Needed 4,000 times a year, this part holds the door's side of a delivery robot's cabin deck 170 mm above the deck that carries the electronics; both decks are 3 mm sheet with a 5.5 mm hole on the part's axis. Besides its share of the cabin and a 10 kg payload, it must take about 115 N along its axis and 23 N across it when a person pushes the robot. A circuit board's edge lies 15 mm from the axis on the inboard side, and the upper deck's round edge passes 16.6 mm away on the outboard side.

A standard 20 x 20 mm slotted aluminium profile fits the space: its face is 5 mm from the board, and its corner, 13.7 mm from the axis, stays inside the deck's edge. It comes with a 4.2 mm hole down its core, which is the drill size for M5. The only work is a saw cut at each end and 12 mm of thread.

The section has about 180 mm² of metal, so the piece weighs 180 x 170 x 0.0027 = 83 g, less than half of a solid square bar. The side load, taken as on a cantilever, is 23 N x 170 mm = 3.9 Nm. On a section modulus of about 740 mm³ that is 5 MPa. The square ends give the thin decks a wide seat, which keeps the cabin from rocking.

The part in build123d (millimetres):

```python
"""Short upright."""

import math
from build123d import *

DECK_T = 3
BASE_DECK_Z, MID_DECK_Z, CABIN_DECK_Z, FLOOR_PLATE_Z, TOP_DECK_Z = 229, 320, 493, 530, 860  # undersides
BASE_DECK_TOP, MID_DECK_TOP, CABIN_DECK_TOP, LINER_Z, TOP_DECK_TOP = (z + DECK_T for z in (BASE_DECK_Z, MID_DECK_Z, CABIN_DECK_Z, FLOOR_PLATE_Z, TOP_DECK_Z))


def sin(degrees):
    return math.sin(math.radians(degrees))


def cos(degrees):
    return math.cos(math.radians(degrees))


def turned(places, degrees):
    return [(x * cos(degrees) - y * sin(degrees), x * sin(degrees) + y * cos(degrees)) for x, y in places]


def holes(d, places):
    """Round holes in the sketch that is being drawn."""
    with Locations(*places):
        Circle(d / 2, mode=Mode.SUBTRACT)


CORE = {3: 2.5, 4: 3.3, 5: 4.2, 6: 5, 10: 8.5}  # tap drills
END_THREAD = 12


def upright_outline():
    """A 20 x 20 profile with a 6 mm slot in each side."""
    half = [(9.4, 10), (3.1, 10), (3.1, 8.2), (5.5, 8.2), (5.5, 6.6), (2.8, 3.9)]
    side = half + [(-x, y) for x, y in half[::-1]]
    return [point for k in range(4) for point in turned(side, 90 * k)]


length = CABIN_DECK_Z - MID_DECK_TOP

with BuildPart() as upright:
    with BuildSketch():
        Polygon(*upright_outline(), align=None)
        holes(CORE[5], [(0, 0)])
    extrude(amount=length)
    with Locations((0, 0, 0), (0, 0, length)):
        Cylinder(5 / 2, 2 * END_THREAD, mode=Mode.SUBTRACT)

result = upright.part
```
